- Non-return flap on a water inlet in the floor of a debris basket. Flow lifts it; it must fall shut by itself when the flow stops.
- Datum: hinge axis.
- The inlet's flat rim lies 0.8 below the axis. Its opening is 35 x 54 and runs from 5.5 to 40.5 in front of the axis.
- The basket's floor lies 10.8 below the axis.
- The basket's side panels stand 65.2 apart, each with a 2.8 mm hole on the axis, 3.4 deep. They are snapped on after the flap is in place.
- Opening angle: 60°, with a stop.
- Load: about 2 N when a full basket is lifted out.
- 80,000 a year, for chlorinated water with sand.

The flap has to sink, so it is acetal, which is heavier than water and turns freely in plastic holes. A plate 1.6 mm thick puts its underside exactly on the rim, 0.8 mm below the axis.

It reaches 43.5 mm from the hinge, 3 mm past the opening. At 64.2 mm wide it overlaps the sides by 5 mm and clears each panel by 0.5 mm.

The stop needs no extra part: a tail 20 mm wide reaches 12 mm behind the hinge and meets the basket's floor at 60°. Short of upright, the flap's weight always pulls it back.

The hinge pin is moulded on, 2.4 mm across in 2.8 mm holes, which leaves fine sand some room. It runs the full width and stiffens the plate. The mould parts through the pin's middle.

The model, in build123d:

```python
"""Inlet flap. Lies on its chimney; the tail meets the floor when it is wide open. Origin on the hinge."""

import math
from build123d import *

DRAFT = 0.6
PORT_X = 74
PORT_L = 35
PORT_Z = 43
BASKET_Z = 40
FRAME_T = 2.2
FRAME_Y = 33.8
WINDOW_PITCH = 51
BASKET_FLOOR, CHIMNEY_H, VALVE_T, VALVE_OPEN = PORT_Z - BASKET_Z, 10, 1.6, 60
VALVE_HINGE = (WINDOW_PITCH, BASKET_FLOOR + 2 + CHIMNEY_H + VALVE_T / 2)


def sin(angle):
    return math.sin(math.radians(angle))


def cos(angle):
    return math.cos(math.radians(angle))


def tan(angle):
    return math.tan(math.radians(angle))


def level(z, x=0, y=0, down=False):
    """A level plane that looks up, or down."""
    return Plane((x, y, z), (1, 0, 0), (0, 0, -1 if down else 1))


def oblong(length, width, plane, radius=0):
    with BuildSketch(plane) as sketch:
        RectangleRounded(length, width, radius) if radius else Rectangle(length, width)
    return sketch.sketch


def post(plane, diameter, length, draft=DRAFT):
    """A round boss or core pin that stands on the plane and narrows by its draft."""
    if not draft:
        return Solid.make_cylinder(diameter / 2, length, plane)
    return Solid.make_cone(diameter / 2, diameter / 2 - length * tan(draft), length, plane)


def aimed(point, heading, climb):
    """A plane at the point, whose z runs along the heading and climb."""
    return Plane(point, (-sin(heading), cos(heading), 0), (cos(heading) * cos(climb), sin(heading) * cos(climb), sin(climb)))


GRID_T = 1.2

length = PORT_X + PORT_L / 2 + 3 - VALVE_HINGE[0]
tail = (CHIMNEY_H + VALVE_T / 2 - VALVE_T / 2 * cos(VALVE_OPEN)) / sin(VALVE_OPEN)
with BuildPart() as flap:
    extrude(oblong(length, 2 * (FRAME_Y - GRID_T) - 1, level(0, length / 2), 2), amount=VALVE_T / 2, both=True)
    extrude(oblong(tail + 1, 20, level(0, (1 - tail) / 2)), amount=VALVE_T / 2, both=True)
    add(post(aimed((0, -FRAME_Y - FRAME_T, 0), 90, 0), 2.4, 2 * (FRAME_Y + FRAME_T), 0))

result = flap.part
```
